We need the screw of an electric ram that lifts a person; two a year. Datum is the ram's lower pivot, measured upward. Two 30203 taper bearings (17 × 40 × 13.25) carry it, either side of a 6 mm web. The upper one's top face is at +4 mm and the lower one's bottom face at −28.5. A thin M16 × 1 nut clamps them from below. Under that a coupling with a 14 mm bore and 5 mm keyway starts at −40; the motor's shaft comes up inside it to −62.

The gear motor gives 20 N m at 100 rpm. Push is 8.2 kN, stroke 206 mm in 35 s or less, and the load must not run the screw back. The bronze nut, 42 mm long, will be cut to match your thread and starts at +32. Below it a backup nut, 16 mm long, starts at +14 on the same thread. Both places are with the ram down; its lower stop is 1.5 mm further, and there the underside of the ram's head, over the screw's tip, is at +282.3. A 2 mm rod runs alongside, 12 mm off the axis. Greased, inside a closed tube.

At 100 rpm, 206 mm in 35 s needs a lead of at least 3.5 mm. Tr20 × 4 takes 31 s. Its lead angle is 4° against a friction angle of about 7°, so it holds its load. The 20 mm outside clears the rod by 1 mm. On the 15.3 mm root, 8.2 kN is 45 MPa.

A 26 mm collar from +4 to +9 passes the thrust to the upper bearing. The 17 mm journal ends at −26, short of the lower bearing's face, so the nut clamps the bearing and not a shoulder. Below the M16 × 1 thread the shaft steps down to 14 mm, with a 5 mm keyway 16 mm long.

The main thread starts after a relief at +16, which leaves 14 mm of the backup nut on it with the ram down. It ends at +280, just short of the nut's upper end at full stroke, and clears the head by 2.3 mm at the lower stop.

C45 bar suits it. The journals are turned first, the thread is then cut between collet and tailstock, and the keyway is milled.

The model, in OpenSCAD:

```openscad
// Lead screw.

$fn = 96;

EDGE = 0.5;  // lead-in chamfer
KEY_W = 5;
KEY_DEPTH = 3;  // DIN 6885: depth in the shaft
MOTOR_KEY_L = 16;
SHAFT_D = 14;
// Tr20 x 4
SCREW_D = 20;
LEAD = 4;
SCREW_TIP = 280;
// DIN 103, 7H/7e; the play comes off the screw's pitch diameter
CREST_GAP = 0.25;
FLANK_PLAY = 0.2;
COLLAR_D = 26;
COLLAR = [4, 9];
JOURNAL_D = 17;
JOURNAL_END = -26;
LOCK_THREAD_END = -39;
SCREW_TAIL = -60;
SCREW_KEY_Z = -50;

SCREW_ROOT = SCREW_D - LEAD - 2 * CREST_GAP - FLANK_PLAY;
SCREW_RELIEF = COLLAR[1] + 7;
SCREW_JOURNALS = [
    [SHAFT_D / 2 - EDGE, SCREW_TAIL],
    [(SHAFT_D - 0.02) / 2, SCREW_TAIL + EDGE],
    [(SHAFT_D - 0.02) / 2, LOCK_THREAD_END],
    [7.3, LOCK_THREAD_END],
    [8, LOCK_THREAD_END + 0.7],
    [8, JOURNAL_END],
    [JOURNAL_D / 2, JOURNAL_END + EDGE],
    [JOURNAL_D / 2, COLLAR[0]],
    [COLLAR_D / 2, COLLAR[0]]
];

// A piece about z from its half section, [radius, z].
module turned(section) {
    rotate_extrude()
        polygon(section);
}

module slot(length, width) {
    hull()
        for (side = [-1, 1])
            translate([0, side * (length - width) / 2])
                circle(d = width);
}

difference() {
    turned(concat(
        [[0, SCREW_TAIL]],
        SCREW_JOURNALS,
        [
            [COLLAR_D / 2, COLLAR[1]],
            [SCREW_ROOT / 2, COLLAR[1]],
            [SCREW_ROOT / 2, SCREW_RELIEF],
            [SCREW_D / 2, SCREW_RELIEF],
            [SCREW_D / 2, SCREW_TIP - 2.5],
            [SCREW_D / 2 - 2.5, SCREW_TIP],
            [0, SCREW_TIP]
        ]
    ));

    translate([SHAFT_D / 2 - KEY_DEPTH, 0, SCREW_KEY_Z])
        rotate([90, 0, 90])
            linear_extrude(height = 5)
                slot(MOTOR_KEY_L, KEY_W);
}
```
